Each of a plate grab's two jaws swings through 65° on one of these, 120 a year in all. From the middle outward, the jaw's two hardened bushes (45 mm bore) lie at 145 to 190 mm, and the head's bars, also bored 45 mm, at 191 to 216.4 mm; at full grip each end carries 91 kN from bush to bar. One end gets a 9.5 mm keeper flag welded on, flush with the end face and sunk in a pocket in its bar, whose bore therefore ends at 206.9 mm; the other must be secured without clamping the jaw, and both bushes have to be greased from outside, in sand and rain.

Bending decides the steel. From the middle of a bush to the middle of the bar at the nut's end, the longer way of the two, is 36 mm, so 91 kN gives 3.3 kN·m. On a 44.75 mm shaft that is 3,300,000 / 8,800 = 375 MPa, above what S355 can take. I use 42CrMo4, quenched and tempered, which yields at 650 MPa in this size. It is turned, then induction hardened and ground where the bushes run. The ends are left out of that hardening for the flag's weld and the thread. Even so, this steel cracks if it is welded cold: the flag goes on before the induction hardening, with the end preheated to 250 to 300 °C and cooled slowly.

The diameter leaves 0.25 mm of play for grease and for bores that weld up slightly out of line. The plain part is 433.3 mm long, 0.5 mm more than the distance over both bars. An M36 × 2 nut therefore tightens on the shaft's shoulder and leaves bars and jaw free.

A drilling from each end meets a 4 mm cross hole at its bush. At the flag's end the nipple sits in a recess 24 mm wide and 10 mm deep, out of the way of knocks.

The part in CadQuery (millimetres):

```python
"""Main shaft. Z runs from the flag's end face to the nut's end; the middle that the brief measures from is at z = 216.4."""

import cadquery as cq

T25 = 25.4
LEAD = 1
M8_FINE_D, M8_FINE_CORE = 8, 7
M36_FINE_D, M36_FINE_PITCH = 36, 2
NUT_H = 18
NIPPLE_RECESS_D, NIPPLE_RECESS = 24, 10

HUB_END = 190
SHAFT_D = 45
MAIN_BUSH_L = 45
PIN_PLAY = 0.25  # off a greased pin: its seats are bored first, then welded in line on a mandrel
BAR_IN = HUB_END + 1
BAR_OUT = BAR_IN + T25
SHAFT_PROUD = 0.5  # the nut tightens on the shaft's shoulder, and leaves the bars and hubs free
SHAFT_L, SHAFT_THREAD_L = 2 * BAR_OUT + SHAFT_PROUD, NUT_H + 2


def grease_way(nipple, way, outlet):
    """From a nipple's seat (z = nipple) along the axis, and out to the side at z = outlet."""
    seat = cq.Workplane("XY", origin=(0, 0, nipple))
    bore = seat.circle(M8_FINE_CORE / 2).extrude(outlet + 3 * way - nipple)
    thread = seat.circle(M8_FINE_D / 2).extrude(9 * way)
    side = cq.Workplane("XZ", origin=(0, 0, outlet)).circle(4 / 2).extrude(-SHAFT_D / 2)
    return bore.union(thread).union(side)


SHAFT_END = SHAFT_L + SHAFT_THREAD_L

relief = (
    cq.Workplane("XY", origin=(0, 0, SHAFT_L))
    .circle(SHAFT_D / 2)
    .circle((M36_FINE_D - 3) / 2)
    .extrude(1.5 * M36_FINE_PITCH)
)
recess = cq.Workplane("XY").circle(NIPPLE_RECESS_D / 2).extrude(NIPPLE_RECESS)

shaft = (
    cq.Workplane("XY")
    .circle((SHAFT_D - PIN_PLAY) / 2)
    .extrude(SHAFT_L)
    .faces(">Z")
    .edges()
    .chamfer(LEAD)
    .faces(">Z")
    .workplane()
    .circle(M36_FINE_D / 2)
    .extrude(SHAFT_THREAD_L)
    .faces(">Z")
    .edges()
    .chamfer(LEAD)
    .cut(relief)
    .cut(recess)
    .cut(grease_way(NIPPLE_RECESS, 1, T25 + 1 + MAIN_BUSH_L / 2))
    .cut(grease_way(SHAFT_END, -1, SHAFT_END - 62))
)

result = shaft
```
